- Carries a small camera and tilts it 45 degrees up and down behind a clear dome.
- Datum: the tilt axis is x; z looks forward.
- Camera: body 19 x 19 mm, from z -10 to +6, with M2 threads in its back at (-6, -6) and (6, 6). Its lead leaves the middle of the back.
- The fixed bracket's cheeks stand at x ±14.
- A servo arm turns it on the +x side: 2 mm thick, 5 mm wide, lying from x 11.7 to 13.7. It points backward, with 9 mm between its end centres.
- On the -x side a fixed 3 mm pin reaches in to x -10.
- The camera weighs 10 g; the servo can give 0.28 N m against an obstacle.
- Dry air. 2 a year.

At this size the fit of the servo arm matters more than strength, so the cradle is printed in resin, lying on its back.

It is a U, 27.4 mm wide, with 0.3 mm to each bracket cheek. The camera sits in a 19.4 mm gap between two 4 mm cheeks, against a back 2.4 mm thick. Two 2.4 mm holes take its M2 screws, and a 6 mm hole lets the lead out in the middle.

The arm lies in a recess 2 mm deep and 5.2 mm wide, flush with the cheek. It turns the cradle by its shape: 280 N mm over 9 mm is 31 N at the worst. The other cheek has a 3.3 mm hole for the 3 mm pin. The cheeks are rounded to 7 mm about the axis, and the back corners swing on a radius of under 16 mm.

CAD program (build123d, mm):

```python
"""Camera cradle."""

from build123d import *

SLIP = 0.4  # the camera's play between the cheeks, both sides together
CAMERA_W = 19
CAMERA_BACK = -10
CAMERA_SCREWS = [(-6, -6), (6, 6)]
CHEEK_X, CHEEK_R, CRADLE_BACK = 13.7, 7, 2.4
HORN = (2, 5, 9)
UP = (Align.CENTER, Align.CENTER, Align.MIN)
DOWN = (Align.CENTER, Align.CENTER, Align.MAX)


def disc(d, z0, z1, spots=((0, 0),), mode=Mode.ADD):
    with Locations(*[(x, y, min(z0, z1)) for x, y in spots]):
        Cylinder(d / 2, abs(z1 - z0), align=UP, mode=mode)


def bores(d, z0, z1, spots=((0, 0),)):
    disc(d, z0, z1, spots, Mode.SUBTRACT)


def sunk(places, d, depth, proud=0):
    """Holes that go down from each place."""
    with Locations(*[place * Pos(0, 0, proud) for place in places]):
        Cylinder(d / 2, depth + proud, align=DOWN, mode=Mode.SUBTRACT)


TO_PORT = Rot(0, 90, 0)


def horn_outline(grow=0):
    with BuildSketch(Plane.YZ.offset(CHEEK_X - HORN[0])) as outline:
        with Locations((0, -HORN[2] / 2)):
            SlotCenterToCenter(HORN[2], HORN[1] + grow, rotation=90)
    return outline.sketch


with BuildPart() as cradle:
    with BuildSketch(Plane.YZ):
        Circle(CHEEK_R)
        Polygon((-CHEEK_R, 0), (-CAMERA_W / 2, CAMERA_BACK), (-CAMERA_W / 2, CAMERA_BACK - CRADLE_BACK), (CAMERA_W / 2, CAMERA_BACK - CRADLE_BACK),
                (CAMERA_W / 2, CAMERA_BACK), (CHEEK_R, 0), align=None)
    extrude(amount=CHEEK_X, both=True)
    with Locations((0, 0, CAMERA_BACK)):
        Box(CAMERA_W + SLIP, 30, 30, align=UP, mode=Mode.SUBTRACT)
    extrude(horn_outline(0.2), HORN[0], mode=Mode.SUBTRACT)
    sunk([Pos(-CAMERA_W / 2, 0, 0) * TO_PORT], 3.3, CHEEK_X)
    bores(2.4, CAMERA_BACK, CAMERA_BACK - CRADLE_BACK, CAMERA_SCREWS)
    bores(6, CAMERA_BACK, CAMERA_BACK - CRADLE_BACK)

result = cradle.part
```
